The lid's half of a lift-off hinge on a carrying case. Datum: the hinge pin's axis at the middle of the bracket; x runs along the pin, y up the shut lid, z outwards.

- Pin: 5.8 mm, free for the leaf from x = 14 mm outwards and full size to at least x = 34 mm, with a tapered point beyond. The leaf turns on it and slides off along x.
- Bracket on the body: 28 mm wide, x = −14 to 14 mm, with a 2 mm ear at each edge.
- At 100° open, the ears' heels must stop the lid. Their flats then lie 3.1 mm from the axis and reach 11 mm out from it.
- Lid wall: outer face at z = −5.1 mm, lower edge at y = 7 mm. An inner angle backs it from y = 12.8 to 28.8 mm.
- Load: 120 N along y from the shut lid's seal.
- Outdoors, 6,000 a year. The joint to the lid is permanent and takes 3.5 mm rivets.

The leaf has to bear on the pin beside the bracket, yet reach back over the bracket to meet its heels. That gives a narrow knuckle under a wide plate.

The knuckle is 20 mm wide and curled from the same 2 mm S355 sheet to a 6.2 mm bore, which leaves it loose enough to slide. It starts 0.3 mm clear of the bracket. The plate is 54 mm wide and covers both ears. It starts at the lid's edge, 7 mm from the axis, so the heels' flats catch it.

Two rivets, 36 mm apart, sit at y = 22 mm, where the inner angle doubles the thin wall.

The pin's axis lies 4.1 mm from the middle of the sheet, so 120 N bends the strip above the knuckle to 120 × 4.1 ÷ 13.3 = 37 MPa. The leaf is pierced and blanked, curled on the multi-slide and painted.

CAD program (CadQuery, mm):

```python
"""Hinge leaf. Its origin is on the pin; the plate reaches over the bracket's ears."""

import math

import cadquery as cq

RIVET_D = 3.5
RIVET_HOLE = 3.7
HINGE_DROP = 7
HINGE_T = 2
HINGE_HOLE = 6.2
HINGE_W = 28
KNUCKLE_W, LEAF_PITCH, LEAF_RIVET_Y = 20, 36, 22

CURL_ANGLE, TAIL = 260, 2.2

r_in = HINGE_HOLE / 2
r_out = r_in + HINGE_T
length = HINGE_DROP + 4
end = math.radians(270 - CURL_ANGLE)
c, s = math.cos(end), math.sin(end)

# The section of a strip that runs along +y under the origin and curls up round it.
knuckle = (
    cq.Workplane("YZ", origin=((HINGE_W + KNUCKLE_W) / 2 + 0.3, 0, 0))
    .moveTo(length, -r_out)
    .lineTo(0, -r_out)
    .threePointArc((-r_out, 0), (r_out * c, r_out * s))
    .line(TAIL * s, -TAIL * c)
    .line(-HINGE_T * c, -HINGE_T * s)
    .lineTo(r_in * c, r_in * s)
    .threePointArc((-r_in, 0), (0, -r_in))
    .lineTo(length, -r_in)
    .close()
    .extrude(KNUCKLE_W / 2, both=True)
)

plate_l = LEAF_RIVET_Y + 2 * RIVET_D - HINGE_DROP
plate = (
    cq.Workplane("XY", origin=(KNUCKLE_W / 2, 0, -r_out))
    .moveTo(0, HINGE_DROP + plate_l / 2)
    .rect(HINGE_W + KNUCKLE_W + 6, plate_l)
    .extrude(HINGE_T)
    .edges("|Z")
    .fillet(2)
    .pushPoints([(-LEAF_PITCH / 2, LEAF_RIVET_Y), (LEAF_PITCH / 2, LEAF_RIVET_Y)])
    .circle(RIVET_HOLE / 2)
    .cutBlind(HINGE_T)
)

result = plate.union(knuckle)
```
